This pin is the hinge of a drive wheel's suspension arm in an indoor robot, close to floors that are mopped daily. It passes through a steel fork, 38.8 mm over its outer faces and 32.7 mm inside, with 3 mm cheeks and reamed 10 mm holes, and through two lined plain bushes of 10 mm bore and 10 mm length, 32 mm over their flanges, on which the arm swings 7° each way. Each cheek loads it with up to 700 N; it must not wander out, a technician must be able to draw it with hand tools, and 2,000 a year are needed.

Mop water would rust a plain steel pin and roughen the bushes, so it is stainless 303, which also turns well. Head, shank and groove come from one set-up on bar.

The shank is 9.96 mm, a free fit in fork and bushes. The load passes from cheek to bush over about 7 mm, so bending is 700 × 7 / 97 mm³ = 51 MPa, far below yield.

A 14 × 3 mm head stops it on one side. On the other, a groove 8 mm across and 1.05 mm wide takes a standard 1 mm clip that is pushed off with a screwdriver. The groove starts 39.3 mm under the head, which gives 0.5 mm of end play over the fork. Behind it 1.4 mm of full shank back the clip, and a 0.8 mm chamfer leads the pin through the bushes. Overall it is 42.5 mm long under the head.

The model, in CadQuery:

```python
"""Pivot pin. The head bears on z = 0."""

import cadquery as cq

PLATE = 3.04
ARM_W = 30
PIN_D = 10
PIN_PLAY = 0.04
BUSH_FLANGE = 1
CLEVIS_GAP = ARM_W + 2 * BUSH_FLANGE + 0.7
CLEVIS_HALF = CLEVIS_GAP / 2 + PLATE
PIN_HEAD, PIN_GRIP, PIN_GROOVE, PIN_L = (14, 3), 2 * CLEVIS_HALF + 0.5, (8, 1.05), 42.5

r, (head_d, head_h), (groove_d, groove_w) = (PIN_D - PIN_PLAY) / 2, PIN_HEAD, PIN_GROOVE

pin = (
    cq.Workplane("XZ")
    .polyline([
        (0, -head_h),
        (head_d / 2, -head_h),
        (head_d / 2, 0),
        (r, 0),
        (r, PIN_GRIP),
        (groove_d / 2, PIN_GRIP),  # groove for DIN 6799 8
        (groove_d / 2, PIN_GRIP + groove_w),
        (r, PIN_GRIP + groove_w),
        (r, PIN_L - 0.8),
        (r - 0.8, PIN_L),
        (0, PIN_L),
    ])
    .close()
    .revolve(360, (0, 0, 0), (0, 1, 0))
)

result = pin
```
